This is the picture front of a nurse's fob watch. It is fixed to a steel clip plate and hides it.

Datum: the plate's front face and its top end.

- The plate is 9.6 mm wide and 30.5 mm long, with two 1.8 mm holes on its centre line, 3.5 and 20.5 mm below the top end. The plate is 0.6 mm thick, and cloth slides behind it. Its top corners are rounded to 1.5 mm. In the middle of its lower end is a slot, 2.7 mm wide and 1.8 mm deep, where the tongue of the chain link lies.
- A chain link hangs from the plate's lower end and reaches 0.25 mm forward of the plate's front face. It must pass behind the badge's lower rim freely.
- The picture face is at least 30 mm across; overall width is at most 40 mm.
- The whole watch may weigh 35 g, of which 10 g is left for this part.
- The chain's load does not pass through it.
- It is wiped daily, sometimes with alcohol.
- 100,000 a year, with many pictures on one shape.

Ten grams rules out a solid zinc disc of this size, which would be about 19 g. Moulded acrylic weighs about 3.4 g and gives a smooth face for any picture. Alcohol can craze acrylic, so wipe tests are needed.

The plate's corners lie at most 16.5 mm from the badge's centre, so a diameter of 35.5 mm covers them with about 1 mm to spare. The disc is 3 mm thick at the middle, with a 0.6 mm dome and a rim rounded to 1 mm.

A pad 0.6 mm high, in the plate's outline, carries the glue. It also holds the disc off the chain: the link comes 0.25 mm forward, which leaves 0.35 mm of air. Two pegs, 1.5 mm across at the root, drop into the plate's holes and set the badge upright while the glue cures. They are 0.5 mm high, so they stay below the plate's far face. Rim, pad and pegs all have draft.

CAD program (CadQuery, mm):

```python
"""Badge.

The origin is the centre of the disc's back; z points out of the picture face and y up.
The plate's front face is at z = -0.6 and its top end at y = 15.8.
"""

from math import radians, sqrt, tan
import cadquery as cq

CASE_R = 13
LUG_Y = 16
LINKS, LINK_PITCH, END_PITCH = 4, 6.8, 12
BADGE_D, BADGE_Z = 35.5, 82.9
BADGE_T, BADGE_DOME, BADGE_EDGE = 3, 0.6, 1
PAD_H = 0.6  # the clip base is glued on this pad, which lifts the top link off the badge
PEG_D = 1.5
PEG_H = 0.5
PEGS = (9, -8)
CLIP_T, CLIP_BEND = 0.6, 0.6
BEND_OUT = CLIP_T + CLIP_BEND
BASE_W, BASE_TOP, BASE_ROUND = 12, 12.5, 1.5
CHAIN_Y = -18
SLOT_W = 2.7
SLOT_L = 1.8
PLATE_W = BASE_W - 2 * BEND_OUT
PIN_Z = [CASE_R + LUG_Y] + [CASE_R + LUG_Y + END_PITCH + k * LINK_PITCH for k in range(LINKS + 1)]
PIVOT_Z = PIN_Z[-1] - CHAIN_Y


def lean(height, angle):
    return height * tan(radians(angle))


def base_outline(bottom=CHAIN_Y):
    x, slot_x, slot_y = PLATE_W / 2, SLOT_W / 2, CHAIN_Y + SLOT_L
    return (
        cq.Workplane("XY", origin=(0, PIVOT_Z - BADGE_Z, 0))
        .moveTo(-x, bottom)
        .lineTo(-slot_x, bottom)
        .lineTo(-slot_x, slot_y - 0.5)
        .tangentArcPoint((0.5, 0.5))
        .lineTo(slot_x - 0.5, slot_y)
        .tangentArcPoint((0.5, -0.5))
        .lineTo(slot_x, bottom)
        .lineTo(x, bottom)
        .lineTo(x, BASE_TOP - BASE_ROUND)
        .tangentArcPoint((-BASE_ROUND, BASE_ROUND))
        .lineTo(-x + BASE_ROUND, BASE_TOP)
        .tangentArcPoint((-BASE_ROUND, -BASE_ROUND))
        .close()
    )


r = BADGE_D / 2
rim = (r - lean(BADGE_T - BADGE_DOME, 2), BADGE_T - BADGE_DOME)
dome_r = (rim[0] ** 2 + BADGE_DOME**2) / (2 * BADGE_DOME)
dome_mid = (rim[0] / 2, BADGE_T - dome_r + sqrt(dome_r**2 - (rim[0] / 2) ** 2))
badge = (
    cq.Workplane("XZ")
    .moveTo(0, 0)
    .lineTo(r, 0)
    .lineTo(*rim)
    .threePointArc(dome_mid, (0, BADGE_T))
    .close()
    .revolve(360, (0, 0, 0), (0, 1, 0))
    .edges(cq.selectors.RadiusNthSelector(0))
    .fillet(BADGE_EDGE)
)

pad = base_outline().extrude(-PAD_H, taper=3)
badge = (
    badge.union(pad)
    .edges()
    .filter(lambda e: abs(e.Center().z) < 0.01 and e.Length() < BADGE_D)
    .fillet(0.3)
)

for y in PEGS:  # pegs that locate the clip
    peg = cq.Solid.makeCone(
        PEG_D / 2,
        PEG_D / 2 - 0.05,
        PEG_H,
        pnt=cq.Vector(0, PIVOT_Z - BADGE_Z + y, -PAD_H),
        dir=cq.Vector(0, 0, -1),
    )
    badge = badge.union(cq.Workplane(obj=peg))

result = badge
```
